At the end of a solar row a cleaning robot parks by running a hook into a fixed catch at each edge, 2,000 catches a year, in sun and dust. From the parked hook's middle, with x along the row in the direction of arrival and y from the module frame's side (positive under the module), the hook's upright is 3 mm thick at y −33 to −30 and 100 mm wide; a 10 mm lock bolt drops at (0, −45). The catch hangs on two M6 screws at (75, 16) and (125, 16) under a 22 mm wide packer, whose underside is 7 mm above the hook's passing foot, and has to stop the robot, hold 400 N on the bolt and hold the foot down against 600 N.

Stopping, locking and holding down can all be done by one flat fork, so I laser-cut it from 5 mm 6061-T6, tumble it and anodise it.

The slot is 7 mm wide, 2 mm of play on each side of the upright, with a flared mouth that gathers in a robot standing a little off line. It ends at x 50, where the upright's leading edge stops.

The outer prong has a notch for the bolt, 12 mm wide, so the bolt finds it with 1 mm to spare each way. Behind the notch 13 mm of metal remain. There 400 N, 13.5 mm off the section's middle, gives about 44 MPa with the direct pull.

The inner prong lies over the hook's foot. At its root it is 48 mm wide, and 600 N at its tip, 40 mm from there, bends it to about 120 MPa. Both are well below the alloy's yield of some 275 MPa.

The part in build123d (millimetres):

```python
"""Dock catch. A fork for the hook's leg. The slot's end stops the robot, the outer prong takes the lock's bolt, and the inner prong holds the hook's foot down."""

from build123d import *

CATCH_T = 5
CATCH_BOLTS = [(75, 16), (125, 16)]
CATCH_PLAY, CATCH_FLARE, CATCH_PRONG = 2, 8, 13  # each side of the hook, what the mouth adds to that, and the metal behind the bolt
PLATE_IN, PLATE_T = -24, 6
SHEET_T = 3
HOOK_W = 100
LOCK = (28, 24, 45)
BOLT_D = 10
BOLT_PLAY = 1
PLATE_OUT = PLATE_IN - PLATE_T
BOLT_Y = PLATE_OUT - SHEET_T - LOCK[1] / 2
CLEAR = {3: 3.4, 4: 4.5, 5: 5.5, 6: 6.6, 8: 8.4}

outer, inner, stop, notch = PLATE_OUT - SHEET_T - CATCH_PLAY, PLATE_OUT + CATCH_PLAY, HOOK_W / 2, BOLT_D / 2 + BOLT_PLAY
floor = BOLT_Y - BOLT_D / 2 - CATCH_PLAY
back, ((near, y), (far, _)), rim = floor - CATCH_PRONG, CATCH_BOLTS, 11
with BuildPart() as catch:
    with BuildSketch() as outline:
        Polygon((-notch - 20, back), (near, back), (far + rim, y - rim), (far + rim, y + rim), (near - rim, y + rim), (10, 0),
                (10, inner + CATCH_FLARE), (24, inner), (stop, inner), (stop, outer), (notch, outer), (notch, floor), (-notch, floor), (-notch, outer),
                (-notch - 6, outer), (-notch - 20, outer - CATCH_FLARE), align=None)
        fillet(outline.vertices(), 1.5)
        with Locations(*CATCH_BOLTS):
            Circle(CLEAR[6] / 2, mode=Mode.SUBTRACT)
    extrude(amount=CATCH_T / 2, both=True)

result = catch.part
```
